Two live brush holders in a 24 V motor have to be carried in the metal rear cap without touching it. Datum: the motor's axis, with x through the two tie bolts.
- Cap: a 43 mm bore with a ledge that is open inside 32 mm. Two M2.5 × 6 screws at radius 18.6, 30 and 210 degrees, need 4 mm of thread in the cap.
- Tie bolts: 3 mm, at x = ±19, passing through. They are in metal contact with the housing.
- Commutator: 16 mm across, turning at 4,500 rpm through the middle.
- Brush holders: on the y axis, each held by two 2 mm rivets, at x = ±5.7, y = ±12.3.
- 1.5 mm pins pass to the brushes at y = ±13.
- Spring force on each holder: 1.2 N.
- 300 a year.

The plate insulates first and carries second, since 1.2 N is almost nothing. Phenolic laminate does both, stands a motor's warmth and takes rivets. At 300 a year it is drilled and routed from sheet, with no tool to pay for.

It is 2 mm thick, which leaves 4 mm of a 6 mm screw for the cap. The disc is 42.5 mm across, an easy drop into the 43 mm bore, and its 18 mm hole clears the commutator by 1 mm all round.

The tie bolts pass through notches 4 mm wide that are open to the rim. Closed holes of that width would leave only 0.25 mm of laminate outside them, which would break off. The rivet holes are 2.2 mm and the pin holes 1.6 mm.

The model, in FreeCAD:

```python
"""Brush plate. The tie bolts pass on x, and the holders stand on y."""

import math

import FreeCAD as App
import Part
from FreeCAD import Vector

CLEAR = {2: 2.2, 2.5: 2.9, 3: 3.4}
TIE_R = 19
BRUSH_PLATE_D, BRUSH_PLATE_BORE, BRUSH_PLATE_T = 42.5, 18, 2
PLATE_SCREW = 2.5
PLATE_SCREW_R = 18.6
PLATE_SCREW_CLOCK = 30
TIE_NOTCH_W = 4
HOLD_BACK_D = 1.6
HOLD_BACK_R = 13
RIVET_HOLE = 2.2
RIVET_AT = (5.7, 12.3)


def rivet_places():
    return [(i * RIVET_AT[0], j * RIVET_AT[1]) for j in (1, -1) for i in (1, -1)]


def polar_places(radius, start):
    angles = [math.radians(start + turn) for turn in (0, 180)]
    return [(radius * math.cos(a), radius * math.sin(a)) for a in angles]


def hole(diameter, x, y):
    return Part.makeCylinder(diameter / 2, BRUSH_PLATE_T + 2, Vector(x, y, -1))


def tie_notch():
    """A round-ended notch on +x, open through the rim."""
    r = TIE_NOTCH_W / 2
    end = TIE_R + TIE_NOTCH_W
    a, b = Vector(TIE_R, r, -1), Vector(TIE_R, -r, -1)
    c, d = Vector(end, -r, -1), Vector(end, r, -1)
    wire = Part.Wire([
        Part.Arc(a, Vector(TIE_R - r, 0, -1), b).toShape(),
        Part.LineSegment(b, c).toShape(),
        Part.LineSegment(c, d).toShape(),
        Part.LineSegment(d, a).toShape(),
    ])
    return Part.Face(wire).extrude(Vector(0, 0, BRUSH_PLATE_T + 2))


plate = Part.makeCylinder(BRUSH_PLATE_D / 2, BRUSH_PLATE_T)

notch = tie_notch()
cuts = [hole(BRUSH_PLATE_BORE, 0, 0)]
cuts += [notch, notch.rotated(Vector(0, 0, 0), Vector(0, 0, 1), 180)]
cuts += [hole(CLEAR[PLATE_SCREW], x, y) for x, y in polar_places(PLATE_SCREW_R, PLATE_SCREW_CLOCK)]
cuts += [hole(RIVET_HOLE, x, y) for x, y in rivet_places()]
cuts += [hole(HOLD_BACK_D, x, y) for x, y in polar_places(HOLD_BACK_R, 90)]

result = plate.cut(cuts)
Part.show(result)
```
